Where a chiller's filling neck comes up through the hood, the gap round it has to be covered against spilled water and glycol, and the loose fill cap needs a seat. The neck is a 32 mm steel tube, up to 100 °C, that ends 6 mm above the hood's top face; the hood's hole is 35 mm and may sit off centre by up to 1.5 mm. The cap has a rim 62 mm outside and 58 mm inside and a 29.4 mm plug that enters the neck, and the case's side lies 43 mm from the neck's axis; the cover is pulled off by hand before the hood is lifted, and 1,500 a year are required.

The cover must hold on a hot tube, come off by hand and tolerate a hood that is slightly off centre. A soft ring that grips only the neck does all three. EPDM stands glycol and 100 °C, and compression moulding suits this small undercut-free shape.

The bore is 31.2 mm, so it stretches by 0.8 mm, or 2.6%, on the 32 mm neck. The web is 2 mm thick, and a 36 mm boss thickens it to 3 mm at the bore, so that more rubber grips the tube.

The outside is 62 mm, matching the cap's rim. It covers the hood's hole by 13.5 mm all round, far more than the possible offset.

Underneath, the ring is hollow, with a 2 mm wall standing on the hood. This wall holds the cap's seat 6.5 mm up, 0.5 mm above the end of the neck, and saves rubber. The walls have 2° of draft, and the upper edge is rounded by 1 mm.

The part in build123d (millimetres):

```python
"""Fill ring."""

from math import radians, tan
from build123d import *

NECK_D = 32
FILL_CAP_D = 62
FILL_RING_H = 6.5
CUT = Mode.SUBTRACT
LOW = (Align.CENTER, Align.CENTER, Align.MIN)
X = Vector(1, 0, 0)
Z = Vector(0, 0, 1)


def rod(d, z0, z1, mode=Mode.ADD, draft=0):
    """A round from z0 to z1 that is d across at z0 and narrows from there by its draft."""
    with Locations(Plane((0, 0, z0), x_dir=X, z_dir=Z * (z1 - z0))):
        if draft:
            Cone(d / 2, d / 2 - abs(z1 - z0) * tan(radians(draft)), abs(z1 - z0), align=LOW, mode=mode)
        else:
            Cylinder(d / 2, abs(z1 - z0), align=LOW, mode=mode)


def level(part, z):
    """The edges at height z."""
    return part.edges().filter_by_position(Axis.Z, z - 0.01, z + 0.01)


def rim(part, z):
    """The outermost circle at height z."""
    return level(part, z).filter_by(GeomType.CIRCLE).sort_by(SortBy.RADIUS)[-1]


def fill_dish(part):
    rod(FILL_CAP_D, 0, FILL_RING_H, draft=2)
    fillet(rim(part, FILL_RING_H), 1)
    rod(FILL_CAP_D - 4, 0, FILL_RING_H - 2, CUT, draft=2)


with BuildPart() as ring:
    fill_dish(ring)
    rod(NECK_D + 4, FILL_RING_H - 3, FILL_RING_H - 2)
    Hole((NECK_D - 0.8) / 2)

result = ring.part
```
